Spring-energised PTFE seals in a glue valve need a firm wall beside them, or 7 bar pushes the soft ring into the gap along the rod. The rod is 4.95 mm thick and slides 5 mm; on assembly its end has to find its way through, at one place from the side away from the seal. The gland is 8.0 mm across and leaves 1.2 mm of length for this wall. At one of the seals, silicone also flows through the wall's bore, round a thinner part of the rod. Each valve has three such places, which makes 900 pieces a year.

What matters is the gap beside the rod: small enough to hold PTFE back, yet never touching the ground surface. I bore the washer to 5.05 mm, which leaves 0.05 mm all round. The outside is 7.95 mm, so it drops into the gland by hand, and the thickness is the full 1.2 mm.

One side stays flat to back the seal. The other has a 45-degree cone, 0.6 mm deep, that leads the rod in where it comes from that side. The cone must face away from the seal; turned round, it would open the very gap that the washer is there to close.

Stainless 303 turns cleanly and stands the glue and its solvents. The washers are turned, bored and parted off from rod, tumbled to take off the burrs that would score the rod, and passivated.

The part in build123d (millimetres):

```python
"""Seal washer. A wall of a rod seal's gland, 0.05 clear of the rod; its cone faces away from the seal and leads the rod in"""

import math
from build123d import *

PX = (1, 0, 0)
NY = (0, -1, 0)
PZ = (0, 0, 1)
ADD, CUT = Mode.ADD, Mode.SUBTRACT
RUN = 0.05


def frame(origin=(0, 0, 0), x=PX, z=PZ, on=Plane.XY):
    """A plane whose origin and axes are given in the plane that it stands on."""
    return Plane(on.location * Plane(origin, x_dir=x, z_dir=z).location)


ROD_D = 5
SEAL_D = 8
SEAL_WASHER_T = 1.2


def outline(points, plane=Plane.XY, voids=(), ports=()):
    """A sketch through points (x, y) or (x, y, corner radius), less voids of the same form and round ports (x, y, d)."""
    with BuildSketch(plane) as sketch:
        for loop, mode in ((points, ADD), *((void, CUT) for void in voids)):
            face = Face(Wire.make_polygon([p[:2] for p in loop]))
            for radius in {p[2] for p in loop if len(p) > 2}:
                face = face.fillet_2d(radius, [v for v in face.vertices() if any(p[2:] == (radius,) and math.dist(p[:2], (v.X, v.Y)) < 1e-6 for p in loop)])
            add(face if face.normal_at().Z > 0 else -face, mode=mode)
        for x, y, d in ports:
            with Locations((x, y)):
                Circle(d / 2, mode=CUT)
    return sketch.sketch


def turned(profile, plane=Plane.XY, mode=ADD):
    """A profile of (radius, z) revolved about the plane's z."""
    revolve(outline(profile, frame(z=NY, on=plane)), Axis(plane.origin, plane.z_dir), mode=mode)


ROD_R = (ROD_D - RUN) / 2

bore, r = ROD_R + RUN, (SEAL_D - RUN) / 2
with BuildPart() as part:
    turned([(bore, 0), (r, 0), (r, SEAL_WASHER_T), (bore + 0.6, SEAL_WASHER_T), (bore, SEAL_WASHER_T - 0.6)])

result = part.part
```
